A wire bundle 3.5 mm thick comes up through the centre of a turning robot joint. It must be held on the axis above the joint, so that all its twist stays in the straight length below. Design the holder. The datum is the joint's output face on its axis.
- The face has M4 threads on a 38 mm circle, and one of them is free for this part.
- The wires leave through a hole in the face that is 11 mm wide at its mouth.
- Hold the bundle at 20 mm height.
- A shell surrounds the face, with a clear opening of 55 mm diameter.
- The joint turns 178° each way. The wires may pull sideways with up to 5 N.
- No sharp edge may touch the insulation.
- 1,000 a year.

One small L of sheet does this: a foot on the output face and a leg beside the axis. I laser-cut it from 1 mm 5052-H32, which bends cleanly at an inside radius of 1 mm, and make it 8 mm wide.

The leg's face stands 2 mm from the axis. The bundle has a radius of 1.75 mm, so it lies against the leg and stays practically centred. Where it leaves the face it passes the rounded outside of the bend, not a cut edge. The leg is 24 mm high. At 20 mm it narrows to 4 mm over a length of 3 mm, and a cable tie sits in that waist and can't slide.

With the square edges that the laser leaves, the leg would miss the rule on sharp edges: the bundle runs over the one at the top, 4 mm above the tie, where a sideways pull can press the wires onto it. So all cut edges of the leg, the waist's too, are rounded to 0.3 mm, by tumbling with stones small enough to enter the waist. The program draws this radius only at the top, where the wires cross.

The foot runs out to 25 mm from the axis, with a 4.3 mm hole at 19 mm for one M4 screw, and stays about 2 mm inside the shell's opening. A pull of 5 N at 20 mm bends the leg's root with 5 × 20 / (8 × 1² / 6) = 75 MPa, less than half of what this sheet bears before it yields.

The part in OpenSCAD (millimetres):

```openscad
// Large cable bracket. Its foot lies along X on the output face, its leg beside the axis.

$fn = 96;
eps = 0.01;

CLEAR = [[2, 2.2], [2.5, 2.7], [3, 3.2], [4, 4.3], [5, 5.3], [6, 6.6]];

// The large joint module's sizes that the bracket needs.
link_m = 4;  // the output face's threads
link_pcd = 38;
tie = 20;  // the cable tie's height over the output face

BRACKET_WIDE = 8;
BRACKET_THICK = 1;
BRACKET_OFF = 2;
BRACKET_TIP = 4;
BRACKET_EDGE = 0.3;  // tumbled onto all cut edges, and drawn at the leg's top, which the bundle runs over

t = BRACKET_THICK;
wide = BRACKET_WIDE;
high = tie + BRACKET_TIP;
end = link_pcd / 2 + 1.5 * link_m;

// Points of a quarter arc or less, from angle a to angle b
function arc(centre, r, a, b, steps = $fn / 4) =
    [for (i = [0:steps]) let (w = a + (b - a) * i / steps) centre + r * [cos(w), sin(w)]];

module side() {
    bend = [BRACKET_OFF + 2 * t, 2 * t];
    polygon(concat(
        [[end, 0], [end, t]],
        arc(bend, t, 270, 180),
        arc([BRACKET_OFF + t - BRACKET_EDGE, high - BRACKET_EDGE], BRACKET_EDGE, 0, 90),
        arc([BRACKET_OFF + BRACKET_EDGE, high - BRACKET_EDGE], BRACKET_EDGE, 90, 180),
        arc(bend, 2 * t, 180, 270)
    ));
}

module drilled(d, depth) {
    translate([0, 0, -depth - eps])
        cylinder(d = d, h = depth + 2 * eps);
}

difference() {
    rotate([90, 0, 0])
        linear_extrude(wide, center = true)
            side();
    translate([link_pcd / 2, 0, t])
        drilled(lookup(link_m, CLEAR), t);
    for (y = [-wide / 2, wide / 2])
        translate([BRACKET_OFF, y, tie])
            cube([4 * t, 4, 3], center = true);  // waist for the tie
}
```
